A 133 g toy robot pulls itself over smooth desks with only about 0.2 N, so its wheels need a soft tread that doesn't skid or mark. The tyre goes onto a plastic wheel centre by hand, from the outer side, and must stay there without glue. Measured from the wheel's inner edge, that centre has a drum of 24 mm diameter up to 6.8 mm, then steps down to a rim of 20 mm that ends at 8 mm. The finished wheel may be up to 32 mm across and must not reach inward past the drum. Each wheel bears up to 3 N when a hand rests on the robot. Four go into each kit, 200,000 a year.

Grip on a smooth surface comes from soft material more than from tread, so this is TPE, moulded in one shot with no curing, which suits 200,000 a year.

The bore is 23.5 mm on the 24 mm drum, a stretch of 2 % that a child manages and that holds without glue. A 1 mm lip of 19.5 mm bore closes over the drum's outer edge onto the rim, so the tyre stops in the right place as it is pushed on. It is 7.8 mm wide, 0.2 mm inside the rim's end.

The outside is 27.5 mm, which leaves 2 mm of rubber over the drum. Both shoulders are rounded to 0.8 mm.

The tread is only 0.15 mm deep: 36 chevrons with notches at the shoulders, and two grooves round the tyre. It gives the look of a tyre, keeps over three quarters of the flat between the shoulders on the desk, and is shallow enough to strip out of the mould without slides.

CAD program (CadQuery, mm):

```python
"""Tyre."""

from math import radians, tan
import cadquery as cq

DRAFT = 0.6  # of the mouldings
TYRE_D, TYRE_W, TYRE_EDGE = 27.5, 7.8, 0.8
TYRE_STRETCH = 0.5  # under the drum's and the rim's size
TREAD_COUNT, TREAD_DEPTH, TREAD_GROOVE, TREAD_SLANT = 36, 0.15, 0.5, 40
TREAD_RINGS = 4.8  # between the two grooves that run round it
DRUM_D = 24
DRUM_L = 6.8
RIM_D = 20
SLOPE = tan(radians(DRAFT))

outer, seat, lip = TYRE_D / 2, (DRUM_D - TYRE_STRETCH) / 2, (RIM_D - TYRE_STRETCH) / 2
tyre = (
    cq.Workplane("XZ")
    .moveTo(seat, 0)
    .lineTo(outer - TYRE_EDGE, 0)
    .tangentArcPoint((TYRE_EDGE, TYRE_EDGE))
    .lineTo(outer, TYRE_W - TYRE_EDGE)
    .tangentArcPoint((-TYRE_EDGE, TYRE_EDGE))
    .lineTo(lip, TYRE_W)
    .lineTo(lip, DRUM_L)
    .lineTo(seat - DRUM_L * SLOPE, DRUM_L)
    .close()
    .revolve(360, (0, 0, 0), (0, 1, 0))
)
rings = (
    cq.Workplane("XZ")
    .pushPoints([(outer, (TYRE_W - TREAD_RINGS) / 2), (outer, (TYRE_W + TREAD_RINGS) / 2)])
    .rect(2 * TREAD_DEPTH, TREAD_GROOVE / 2)
    .revolve(360, (0, 0, 0), (0, 1, 0))
)

# a chevron between two shoulder notches
reach, rise = TYRE_W / 5, TYRE_W / 5 * tan(radians(TREAD_SLANT))
tread = (
    cq.Workplane("YZ", origin=(outer - TREAD_DEPTH, 0, 0))
    .center(-rise / 2, TYRE_W / 2)
    .polyline([(0, 0), (rise, -reach), (rise + TREAD_GROOVE, -reach), (TREAD_GROOVE, 0), (rise + TREAD_GROOVE, reach), (rise, reach)])
    .close()
    .center(rise / 2, -TYRE_W / 2)
    .pushPoints([(0, 0), (0, TYRE_W)])
    .rect(TREAD_GROOVE, 2 * reach)
    .extrude(2 * TREAD_DEPTH)
)
grooves = (
    cq.Workplane("XY")
    .polarArray(0, 0, 360, TREAD_COUNT)
    .eachpoint(lambda loc: tread.val().moved(loc))
)

result = tyre.cut(rings).cut(grooves)
```
